Milk mix waits in a chilled hopper above an ice cream freezer. It must be stirred, or it freezes on the cold floor and separates.

Measure from the stirrer shaft's axis and the hopper's inner floor.

- Shaft: upright, stainless, 12 mm diameter, with a flat lower end 17.3 mm above the floor. The piece hangs from that end.
- Front wall: 53 mm from the axis. Side walls: 99 mm. Rear wall: 210 mm.
- A level probe of 4 mm diameter stands 62 mm from the axis.
- Speed 95 rpm; torque 1 N m, 2 N m at a jam.
- It must move the mix near the floor without whipping air into it.
- In food all day; washed by hand every evening, so no pockets or sharp corners.
- 200 a year.

Whipping comes from blades that lift the mix, so I use a flat cross that turns in its own plane. It drags the layer over the cold floor round with it, and its tips move at only 0.43 m/s.

It is 2 mm thick and hangs 15 mm above the floor. Four arms, about 21 mm wide, reach 43 mm from the axis. That covers most of the room in front and leaves nearly 10 mm to the front wall and 16 mm to the probe.

But the circle it sweeps, 87 mm across, is only a ninth of the floor, which measures 198 x 263 mm. Farther back the mix moves only as far as the drag carries it, and I have no proof that this is enough. So one paddle must first run in a full hopper, with food dye at the rear wall. If the dye stands still, the arms need a twist of about 20 degrees that pushes the mix down and out over the floor. The model doesn't have this twist yet; its arms are still flat.

If one tip jams at 2 N m, it sees 46 N. The arm takes that on edge, across its full width, at about 9 MPa.

All the corners of the outline, inner ones too, have a radius of 3 mm, so a brush reaches everywhere. The laser leaves the edges of the sheet square, and sharp enough to cut a hand, so they are all rounded by 0.5 mm, on both faces, before the paddle is welded on. There is no hole in the middle: the disc-like centre covers the shaft's end and is welded round it, which leaves no gap for milk.

I take 304 for food contact and welding. The flat outline is laser cut.

The model, in build123d:

```python
"""Agitator paddle. The origin is the middle of the shaft's lower end, 17.3 mm above the hopper's floor; z points down."""

import math
from build123d import *

def polar(radius, angle):
    return radius * math.cos(math.radians(angle)), radius * math.sin(math.radians(angle))


SKETCH_PLANE = {"x": Plane.YZ, "y": Plane.XZ, "z": Plane.XY}


def course(points, inset=0, t=0, closed=False):
    """Lines and arcs through (x, y) or (x, y, radius), moved `inset` to the left. With t, radii are a sheet's inner ones."""
    spots, count, corners = [Vector(*p[:2]) for p in points], len(points), []
    for k, here in enumerate(spots):
        come = (here - spots[k - 1]).normalized() if k or closed else (spots[1] - here).normalized()
        go = (spots[(k + 1) % count] - here).normalized() if k < count - 1 or closed else come
        turn = math.atan2(come.cross(go).Z, come.dot(go))
        middle = (Vector(-come.Y, come.X) + Vector(-go.Y, go.X)).normalized()
        tip = here + middle * (inset / math.cos(turn / 2))
        radius = points[k][2] if len(points[k]) > 2 else t
        if radius and abs(turn) > 1e-6:
            radius += t - inset if turn > 0 else inset
            reach = radius * math.tan(abs(turn) / 2)
            crown = tip + middle * math.copysign(radius / math.cos(turn / 2) - radius, turn)
            corners.append((tip - come * reach, crown, tip + go * reach))
        else:
            corners.append((tip,))
    edges = []
    for k, corner in enumerate(corners):
        if len(corner) == 3:
            edges.append(Edge.make_three_point_arc(*corner))
        ahead = corners[(k + 1) % count][0]
        if (k < count - 1 or closed) and (ahead - corner[-1]).length > 1e-6:
            edges.append(Edge.make_line(corner[-1], ahead))
    return edges


def outline(points, inset=0):
    """A closed sketch through corners that run anticlockwise."""
    return Face(Wire(course(points, inset, closed=True)))


def prism(sketch, axis, span, mode=Mode.ADD):
    """Extrudes a sketch along x (sketch in y, z), y (in x, z) or z (in x, y) over the span."""
    way = Vector(*(a == axis for a in "xyz"))
    extrude(Pos(way * min(span)) * (SKETCH_PLANE[axis] * sketch), abs(span[1] - span[0]), dir=way, mode=mode)


with BuildPart() as part:
    prism(outline([(*polar(r, 90 * k + a), 3) for k in range(4) for r, a in ((44, -14), (44, 14), (16, 45))]), "z", (0, 2))
    ends = part.faces().sort_by(Axis.Z)
    fillet(ends[0].edges() + ends[-1].edges(), 0.5)  # safe for the hand that washes it

result = part.part
```
